When a robot's forearm tilts too far, a pin in the neighbouring cast rocker must stop it. In a hard crash the pin should give way before the linkage does, and then be renewed without harm to the rocker. 300 a year, plus spares.

Heights are from the rocker's face. The hole there is reamed to 22 mm and 30 mm deep. The forearm brings a round buffer, 24 mm across, that occupies 64.5 to 76.5 mm; the forearm's own face passes at 79 mm. A bought polyurethane sleeve, 20 mm outside, 13.6 mm bore and 16 mm long, goes on the pin where they meet.

The elbow's drive can push with 4.4 kN. The pin must stand up to that, though a slight set is acceptable, and must bend before 7.5 kN.

The pin is a fuse, so its neck sets the force. The buffer meets it about 70 mm up. With 42CrMo4 at some 800 MPa yield, a 15 mm neck bends fully at 15³/6 × 800 = 450 N m. Over the 65 mm to the neck's root that is 6.9 kN, under the limit. The drive's 4.4 kN makes 286 N m: only the outermost fibres yield.

The steel is tough, so the pin bends and does not snap. A 5 mm long cone leads from the 22 mm seat into the neck, which keeps the bend out of the hole.

The seat is 0.05 mm under size for retaining compound. That puts no stress into the casting and lets go when warmed. The last 16 mm are 14 mm across, to stretch the sleeve against a small shoulder. At 76 mm the tip stays 3 mm off the forearm. All of it is plain turning.

CAD program (OpenSCAD, mm):

```openscad
// Slope stop pin.

$fn = 96;

// A tough pin that takes a crash by bending in its neck, and is then renewed; z = 0 on the face that it stands in.
d = 22;
seat = 30;
neck_d = 15;
neck = 5;               // where the cone from the seat ends
length = 76;
end_d = 14;             // under its polyurethane sleeve
sleeve = 16;

GLUE_GAP = 0.05;        // for retaining compound
STOP_CONE = 5;

seat_r = (d - GLUE_GAP) / 2;
shoulder = length - sleeve;

outside = [
    [seat_r - 1, -seat],
    [seat_r, 1 - seat],
    [seat_r, neck - STOP_CONE],
    [neck_d / 2, neck],
    [neck_d / 2, shoulder],
    [end_d / 2, shoulder],
    [end_d / 2, length - 1],
    [end_d / 2 - 1, length]
];

// A solid of revolution whose outline rises along z.
module round_piece(outside) {
    rotate_extrude()
        polygon(concat([[0, -seat]], outside, [[0, length]]));
}

round_piece(outside);
```
